This is the front cover of a robot's chest, with a light strip in it. It protects the wiring behind and takes knocks from hands, but carries no machine load. We need 100 a year.

Datum is the chest's centre: x forward, y left, z up, in mm. The cover continues the outline of a shell that ends at x = 53.6, with corners at y, z = (±84, -41), (±137, 3), (±128, 103) and (±103, 122). The shell itself stops at z = -1.6. Below that the cover sits in a cut-out of the lower shell, which is 0.4 larger than the outline and reaches forward to x = 87. Leave a narrow seam. Behind it stands a frame plate, 6.35 thick, with its front face at x = 50.35. The plate has 3.4 holes at y = ±68, z = 18 and 90, reached from behind only.

The light's lens needs an opening with corners (±65, -29), (±82, -15), (±78, -10) and (±63, -23). Its board, 1.6 thick, has its front face at x = 85.6 and three 3.2 holes at y = -60, 0 and 60, z = -9.

A faceted shell with posts on its inside would need an expensive mould for 100 a year, so it is sintered in PA12 and painted. The wall is 2.5 mm at the front and the rim, and up to 3.5 on the slopes between them.

The rim repeats the neighbouring shell's outline from x = 54, which leaves a 0.4 seam. From x = 66 it tapers to a flat front at x = 96, 206 wide, which leaves room for the light board behind it.

No screw shows. Four posts of 9 mm run back to x = 50.35, where they seat on the frame plate, and thread-forming 2.9 x 16 screws enter them from behind. They bite 9.65 mm, in pilot holes of 2.3. Posts that end at x = 53, just behind the rim, would stop 2.65 short of the plate: nothing would clamp the cover, and a knock would push it back by the 0.4 of the seam, onto the shell. Seated on the plate, the posts keep the seam when the screws are tightened, and pass a knock on to the plate. Three 7 mm posts hold the light board at its height. They sit above the lens opening, so the light isn't blocked. The opening is 0.1 larger than the lens all round.

The part in FreeCAD (millimetres):

```python
"""Chest panel."""

import FreeCAD as App
import Part
from FreeCAD import Vector

X = Vector(1, 0, 0)

BOARD_T = 1.6
FRAME_X, FRAME_T = 44, 6.35
WALL = 2.5
FACE_X = 96
RING_X = 66
PANEL_X = 54
CHEST_FACE = ((75, -41), (103, -18), (95, 73), (79, 87))  # left half, y and z
CHEST_RING = ((84, -41), (137, 3), (128, 103), (103, 122))
STRIP, STRIP_W = ((64, -26), (80, -13)), 6
LIGHT_AT = Vector(84, 0, -16)
SCREW_D = 2.9
PANEL_SCREW_LENGTH, LIGHT_SCREW_LENGTH = 16, 8
PANEL_SEATS = [Vector(FRAME_X + FRAME_T, y, z) for y in (-68, 68) for z in (18, 90)]
LIGHT_SEATS = [LIGHT_AT + Vector(BOARD_T, y, 7) for y in (-60, 0, 60)]


def mirrored(half):
    """The corners of an outline from those with a positive first coordinate."""
    return [*half, *((-u, v) for u, v in reversed(half))]


def inset(points, by):
    """The corners of an anticlockwise outline, moved in with its sides."""
    corners = []
    for i, (u, v) in enumerate(points):
        u0, v0 = points[i - 1]
        u1, v1 = points[(i + 1) % len(points)]
        n0 = Vector(v0 - v, u - u0, 0).normalize()
        n1 = Vector(v - v1, u1 - u, 0).normalize()
        move = (n0 + n1) * (by / (1 + n0.dot(n1)))
        corners.append((u + move.x, v + move.y))
    return corners


def at_depth(points, x):
    """An outline in y and z, set at x."""
    return [Vector(x, y, z) for y, z in points]


def polygon(points):
    return Part.makePolygon([*points, points[0]])


def breast(within):
    """The faceted body of the chest panel, so far inside its skin. An inner body runs on back to the frame."""
    rim, front = (inset(mirrored(half), within) for half in (CHEST_RING, CHEST_FACE))
    back = FRAME_X if within else PANEL_X
    rows = [at_depth(rim, back), at_depth(rim, RING_X - within / 2), at_depth(front, FACE_X - within)]
    loft = Part.makeLoft([polygon(row) for row in rows], True, True)

    # the underside is level from back to front, so it is a single face
    low = rows[0][0].z
    faces = [face for face in loft.Faces if face.BoundBox.ZMax > low + 1]
    underside = [row[0] for row in rows] + [row[-1] for row in reversed(rows)]
    faces.append(Part.Face(polygon(underside)))
    return Part.Solid(Part.Shell(faces))


def strip_outline():
    (y0, z0), (y1, z1) = STRIP
    half = STRIP_W / 2
    return mirrored([(y0 + 1, z0 - half), (y1 + 2, z1 - 2), (y1 - 2, z1 + half), (y0 - 1, z0 + half)])


def bosses(part, seats, d, depth, body):
    """Posts to a shell's wall, with pilot holes for thread-forming screws. They start at the screws' seats."""
    posts = [Part.makeCylinder(d / 2, 60, seat, X).common(body) for seat in seats]
    pilots = [Part.makeCylinder(0.8 * SCREW_D / 2, depth, seat, X) for seat in seats]
    return part.multiFuse(posts).cut(pilots)


panel = breast(0).cut(breast(WALL))
body = breast(1)
# these posts reach behind the panel to the frame plate
panel = bosses(panel, PANEL_SEATS, 9, PANEL_SCREW_LENGTH + 1.5 - FRAME_T, body)
panel = bosses(panel, LIGHT_SEATS, 7, LIGHT_SCREW_LENGTH + 1.5 - BOARD_T, body)

strip = Part.Face(polygon(at_depth(inset(strip_outline(), -0.1), FACE_X - WALL - 1)))
panel = panel.cut(strip.extrude(X * (WALL + 1)))

result = panel.removeSplitter()
Part.show(result)
```
